I need the blade that a combat robot pushes under its opponents and lifts them with. One piece.

Datum: the middle of the blade's rear edge, on its underside. When down, that point is 142.85 mm above the floor and the blade slopes down forward at 38.6°. The front edge should then end within 2 mm of the floor without touching it, and get under machines with 10 mm of clearance.

Measured forward along the underside, it rests on: two carriers, 8 to 20 mm either side of the middle, from the rear edge to 160, with M6 threads at 14 sideways and 13 forward; a cross beam from 62 to 122; two cheeks, 175 to 187 mm out, from 28 to 162, with M5 threads at 181 out, 53 and 132 forward. The plate behind it is 406 mm wide; don't exceed that.

The load is 265 N, 10 mm from the front edge, at the middle or a corner, and blows besides. Every 100 g counts.

The slope fixes the length: 228 mm × sin 38.6° = 142.24 mm, so the edge ends about 0.6 mm above the floor. At 380 mm wide it covers both cheeks by 3 mm.

The blade will be hit and bent all the time. Polycarbonate springs back where a light aluminium sheet would keep its dents. I choose 8 mm, which weighs 0.83 kg. The front overhangs the cheeks by 66 mm, and a corner load acts 56 mm beyond them: 265 × 56 = 14.8 N m. If a 70 mm strip carries it, that is about 20 MPa, a third of yield.

The square-cut front edge then reaches 6.3 mm above its lower corner, or 6.9 mm above the floor. That passes under 10 mm of clearance, and a blunt edge doesn't chip. A bevel would reach lower machines; I give that up.

It is routed flat from sheet, with six plain clearance holes. Button heads on washers hold it without wedging the plastic. The corners have a 1.5 mm radius.

The part in build123d (millimetres):

```python
"""Scoop."""

from build123d import *

CLEAR = {3: 3.4, 4: 4.5, 5: 5.5, 6: 6.6, 8: 9.0}
ARM_T = 16
SCOOP_W = 380
SCOOP_L = 228
SCOOP_T = 8
CHEEK_X, CHEEK_T, CHEEK_SCREWS = 175, 12, (53, 132)
CARRIER_T, CARRIER_SCREW = 12, 13
SCOOP_SCREWS = [(side * (ARM_T + CARRIER_T) / 2, -CARRIER_SCREW) for side in (1, -1)]
CHEEK_HOLES = [(side * (CHEEK_X + CHEEK_T / 2), -forward) for side in (1, -1) for forward in CHEEK_SCREWS]


def outline(corners, rounds=()):
    """A sketch through corners; rounds are (corner, radius)."""
    with BuildSketch() as sketch:
        with BuildLine():
            Polyline([tuple(c)[:2] for c in corners], close=True)
        make_face()
        for corner, radius in rounds:
            fillet(sketch.vertices().sort_by_distance(Vector(corner))[0], radius)
    return sketch.sketch


def scoop_outline():
    corners = [(-SCOOP_W / 2, -SCOOP_L), (SCOOP_W / 2, -SCOOP_L), (SCOOP_W / 2, 0), (-SCOOP_W / 2, 0)]
    return outline(corners, [(c, 1.5) for c in corners])


with BuildPart() as scoop:
    extrude(scoop_outline(), SCOOP_T, dir=(0, 0, 1))
    with Locations(SCOOP_SCREWS):
        Hole(CLEAR[6] / 2)
    with Locations(CHEEK_HOLES):
        Hole(CLEAR[5] / 2)

result = scoop.part
```
